Closes the slot through which a drone motor's three leads enter its base.

- Datum: centre of the slot, at the deck's upper face. The slot is 26 x 13 mm with 4 mm corners; the deck is 3 mm thick.
- Leads: three, 4.5 mm across, at (6, 2.3), (0, 0) and (-6, -2.3) mm, with x along the slot.
- The leads already carry a plug too big for any lead hole, and the plug has passed the slot first.
- Fitted from below by hand.
- Above the deck, windings start at 3.5 mm. From a 42.5 mm radius about the base's centre outward, the motor's spinning can starts at 2.5 mm.
- Below it, the base's round wall has a 44.2 mm radius about a point 34.5 mm from the datum, across the slot.
- Vibration, spray, dust and warm motor air. The base is drained, so it need not be watertight.
- 6,000 a year.

It has to snap into a cast slot by thumb and stay there under vibration, so it is soft: EPDM, compression moulded.

The body fills the 26 x 13 mm slot through the 3 mm deck. Below, a 1.5 mm flange stops it. Above, a bead stands out 0.5 mm all round and slopes inward at 35 degrees, so that it enters easily. The bead is 1.2 mm high, clear of the windings at 3.5 mm and of the spinning can at 2.5 mm. The flange's corners reach 43.6 mm from the base's centre, inside the 44.2 mm wall.

The underside is hollow. That leaves a 1.3 mm wall under a 2 mm skin. The skin carries the bead on its edge and gives way as the bead passes: by 1 mm in 14 across the slot, or 7%, which is little for soft EPDM. It also holds the three 4.5 mm lead holes. Since the plug cannot pass those holes, the finished moulding is slit from the holes to its edge and put round the leads.

The part in CadQuery (millimetres):

```python
"""Grommet. Goes round the leads once their plug has passed the slot, and is pushed up into it. It is slit from its holes to the edge"""

import cadquery as cq

DRAFT = 1.0
DECK_T = 3
PHASE_SLOT = (26, 13)
PHASE_SLOT_CORNER = 4
PHASE_D, PHASE_LEADS = 4.5, [(6, 2.3), (0, 0), (-6, -2.3)]  # silicone leads of 12 AWG, and their places in the slot
GROMMET_WALL, GROMMET_FLANGE, GROMMET_BEAD, GROMMET_SKIN = 1.3, 1.5, 0.5, 2


def slot(grow, z, height, taper=0):
    """The deck's slot for the motor's plug and leads."""
    x, y = (size + 2 * grow for size in PHASE_SLOT)
    sketch = cq.Sketch().rect(x, y).vertices().fillet(PHASE_SLOT_CORNER + grow)
    return cq.Workplane("XY", origin=(0, 0, z)).placeSketch(sketch).extrude(height, taper=taper)


foot, top = -DECK_T - GROMMET_FLANGE, 1.2
result = (
    slot(GROMMET_FLANGE, foot, GROMMET_FLANGE)
    .union(slot(0, -DECK_T, DECK_T))
    .union(slot(GROMMET_BEAD, 0, top, taper=35))
    .cut(slot(-GROMMET_WALL, foot, top - GROMMET_SKIN - foot, taper=DRAFT))
    .faces(">Z")
    .workplane(origin=(0, 0, top))
    .pushPoints(PHASE_LEADS)
    .hole(PHASE_D)
)
```
